When a trolley's mast is unlocked for folding, its hinges must not let it drop. One of these discs brakes each side of a hinge.

- It lies in a 1 mm gap between two flat aluminium faces, 60 mm across, which disc springs at the pivot press together with 450 N.
- It must give 2.5 N m, dry.
- It stays with one face, which has two 4 mm through holes, 18 mm either side of the pivot; that wall is 5.3 mm thick.
- Pivot: 8 mm.
- An 8 mm lock pin passes through it, and slides from 13.5 to 35.5 mm from the pivot, square to the line of the two holes.
- Rain, dust and a few thousand folds.
- 20,000 a year.

2.5 N m from 450 N needs friction times radius of 5.6 mm. With contact between 20 and 28 mm out, that is a friction of 0.2 to 0.28, which I expect of dry nylon on aluminium; it is to be tested. Plain PA6 has no glass to score the faces.

To bear that far out, the face that slides has a recess 40 mm across and 0.3 mm deep round the pivot, and only the ring outside it touches. The springs press at the pivot, so on a disc that is flat all over most of the load lands close in: at 9 mm out, even a friction of 0.28 gives only 1.1 N m of the 2.5, and the mast can drop.

The disc is 59.6 mm across and 1 mm thick, as large as the faces allow. A slot 8.8 mm wide runs from near the pivot out through the edge, so the lock pin never touches it.

Two pegs key it to its own face, and each takes 2.5 / 0.036 = 69 N. They are 0.14 mm over the holes and hollow, so they press in and hold without glue while the hinge is put together. At 3.4 mm they end inside the wall. Moulding makes disc and pegs in one shot, parted at the face that carries the pegs.

The model, in FreeCAD:

```python
"""Friction disc. Pegged to a knuckle's inner face, z = 0."""

import math
import FreeCAD as App
import Part
from FreeCAD import Vector

DRAFT = 1  # mouldings
SIDES = (1, -1)  # right, left
BARREL_R = 30
DISC_THICK, DISC_PEGS, DISC_PEG_D, DISC_PEG_GRIP = 1, [(0, s * 18) for s in SIDES], 4, 0.14  # two friction discs, squeezed by 450 N, must brake each fold with 5 N m; the handle's weight gives 3.6
DISC_RELIEF, DISC_RELIEF_DEEP = 40, 0.3  # in the face that slides; the springs press at the pivot, but only the ring outside this may bear
PIVOT_D = 8
LOCK_PIN_D = 8
LOCK_TRAVEL = 9.5
LOCK_RADII = (26, 23)  # of the locked pins, about the lower and the upper pivot
NOTCH_SPARE = 1.2


def slope(angle):
    return math.tan(math.radians(angle))


def peg(at, d, z0, z1, draft=DRAFT):
    """It has its size at z0 and narrows toward z1, above it."""
    foot = Vector(at[0], at[1], z0)
    high = z1 - z0
    if draft:
        return Part.makeCone(d / 2, d / 2 - high * slope(draft), high, foot)
    return Part.makeCylinder(d / 2, high, foot)


def notch(span, wide, z0, z1):
    """Radial slot with round ends."""
    (x0, x1), r = span, wide / 2
    edges = [
        Part.LineSegment(Vector(x0, -r, z0), Vector(x1, -r, z0)).toShape(),
        Part.Arc(Vector(x1, -r, z0), Vector(x1 + r, 0, z0), Vector(x1, r, z0)).toShape(),
        Part.LineSegment(Vector(x1, r, z0), Vector(x0, r, z0)).toShape(),
        Part.Arc(Vector(x0, r, z0), Vector(x0 - r, 0, z0), Vector(x0, -r, z0)).toShape(),
    ]
    return Part.Face(Part.Wire(edges)).extrude(Vector(0, 0, z1 - z0))


O = (0, 0)
KNUCKLE_SLOT = (LOCK_RADII[1] - LOCK_TRAVEL - NOTCH_SPARE, LOCK_RADII[0] + LOCK_TRAVEL + NOTCH_SPARE)

disc = peg(O, 2 * BARREL_R - 0.4, -DISC_THICK, 0, 0)
for at in DISC_PEGS:
    disc = disc.fuse(peg(at, DISC_PEG_D + DISC_PEG_GRIP, 0, 2.6, 0))
    disc = disc.fuse(peg(at, DISC_PEG_D + DISC_PEG_GRIP, 2.6, 3.4, 30))
disc = disc.removeSplitter()

for at in DISC_PEGS:
    disc = disc.cut(peg(at, 2, -DISC_THICK, 2, 2))
disc = disc.cut(peg(O, PIVOT_D + 0.6, -DISC_THICK, 0, 0))
disc = disc.cut(peg(O, DISC_RELIEF, -DISC_THICK, DISC_RELIEF_DEEP - DISC_THICK, DRAFT))
disc = disc.cut(notch(KNUCKLE_SLOT, LOCK_PIN_D + 0.8, -DISC_THICK, 0))

result = disc.removeSplitter()
Part.show(result)
```
